Job: hold a drone's motor to the underside of a thin nylon pod floor, and give the lamp unit below something to screw into. Datum: centre of the face that touches the floor; x points away from the arm.

- Pod: recess 56.4 mm across. The floor has a 36.4 mm hole for the motor's foot and screws at radius 23.5 mm, at ±45° and ±140°, M2.5, driven from above.
- Motor foot: rests on this face; four M3 from below on a 25 mm circle, at 0°, 90°, 180° and 270°. Its eight 5 mm air holes lie on a 24.5 mm circle, 15° either side of the diagonals. The shaft's end reaches 0.6 mm below the face.
- Lamp unit: two M2.5 screws from below at y ±20.5 mm.
- Motor leads: three of 3 mm, side by side, arriving from −x.
- Load: 44 N upward, 1.2 N m about the axis.
- 480 a year.

Lying under the floor, the piece is pulled against it by thrust, so in flight its four pod screws mainly locate it and take torque: 1.2 N m / 23.5 mm / 4 = 13 N each. Their uneven spacing lets it go in one way only.

A flat 56 mm disc does the job, laser cut from 2.5 mm 6061-T6. Bending is slight, as the motor's screws pull only 5.7 mm inside the floor's edge. The thickness comes from the threads: M2.5 at 0.45 mm pitch gets about five turns. Those six holes are drilled and tapped in a jig after cutting.

Each pair of air holes in the motor's foot meets one 5 mm wide slot, so cooling air passes even if the holes are slightly off. A 12 mm centre hole clears the turning shaft. A notch 11 mm wide, open at the rim and reaching in to x −20, makes way for the leads. Seven 6.5 mm holes lie near the rim.

CAD program (build123d, mm):

```python
"""Motor plate. Screwed into a recess under the pod's floor, so that thrust presses it home"""

import math
from build123d import *

CLEAR_M3 = 3.4
BASE_CIRCLE = 25
BASE_AIR = (5, 24.5, 15)
PLATE_D, PLATE_T, LEAD_SLOT = 56, 2.5, (-20, 11)  # motor plate, and the way for the leads (from x, width)
PLATE_SCREW_R, PLATE_SCREW_ANGLES = 23.5, (45, -45, 140, -140)  # uneven, so that it fits one way only
LIGHT_SCREW = 20.5


def circle_of(d, n, start=0):
    return [(d / 2 * math.cos(math.radians(start + 360 * i / n)), d / 2 * math.sin(math.radians(start + 360 * i / n))) for i in range(n)]


def polar(r, angles):
    return [(r * math.cos(math.radians(a)), r * math.sin(math.radians(a))) for a in angles]


def rounded(corners, z=0.0, inset=0.0):
    """A closed outline through (x, y, radius), anticlockwise, with each corner rounded; inset shrinks it all round."""
    edges, ends = [], []
    for (ax, ay, _), (bx, by, r), (cx, cy, _) in zip(corners[-1:] + corners[:-1], corners, corners[1:] + corners[:1]):
        b = Vector(bx, by, z)
        p, q = (Vector(ax, ay, z) - b).normalized(), (Vector(cx, cy, z) - b).normalized()
        half, way, mid = math.acos(p.dot(q)) / 2, 1 if q.cross(p).Z > 0 else -1, (p + q).normalized()
        b += mid * (way * inset / math.sin(half))
        r = max(r - way * inset, 0.5) if r else 0
        ends.append((b + p * (r / math.tan(half)), b + mid * (r / math.sin(half) - r), b + q * (r / math.tan(half)), r))
    for (a, m, b, r), after in zip(ends, ends[1:] + ends[:1]):
        edges += ([Edge.make_three_point_arc(a, m, b)] if r else []) + [Edge.make_line(b, after[0])]
    return Wire(edges)


def oblong(x0, x1, y0, y1, r=0):
    return [(x0, y0, r), (x1, y0, r), (x1, y1, r), (x0, y1, r)]


PLATE_SCREWS = polar(PLATE_SCREW_R, PLATE_SCREW_ANGLES)

x, w = LEAD_SLOT
with BuildPart() as plate:
    with BuildSketch():
        Circle(PLATE_D / 2)
        add(Face(rounded(oblong(-40, x, -w / 2, w / 2, 2))), mode=Mode.SUBTRACT)
        Circle(6, mode=Mode.SUBTRACT)
        with PolarLocations(BASE_AIR[1] / 2 * math.cos(math.radians(BASE_AIR[2])), 4, 45):
            SlotCenterToCenter(BASE_AIR[1] * math.sin(math.radians(BASE_AIR[2])), BASE_AIR[0], rotation=90, mode=Mode.SUBTRACT)
        for places, d in ((polar(22.5, (0, 22, -22, 67, -67, 115, -115)), 6.5), (circle_of(BASE_CIRCLE, 4), CLEAR_M3), (PLATE_SCREWS + circle_of(2 * LIGHT_SCREW, 2, 90), 2.5)):
            with Locations(*places):
                Circle(d / 2, mode=Mode.SUBTRACT)
    extrude(amount=-PLATE_T)

result = plate.part
```
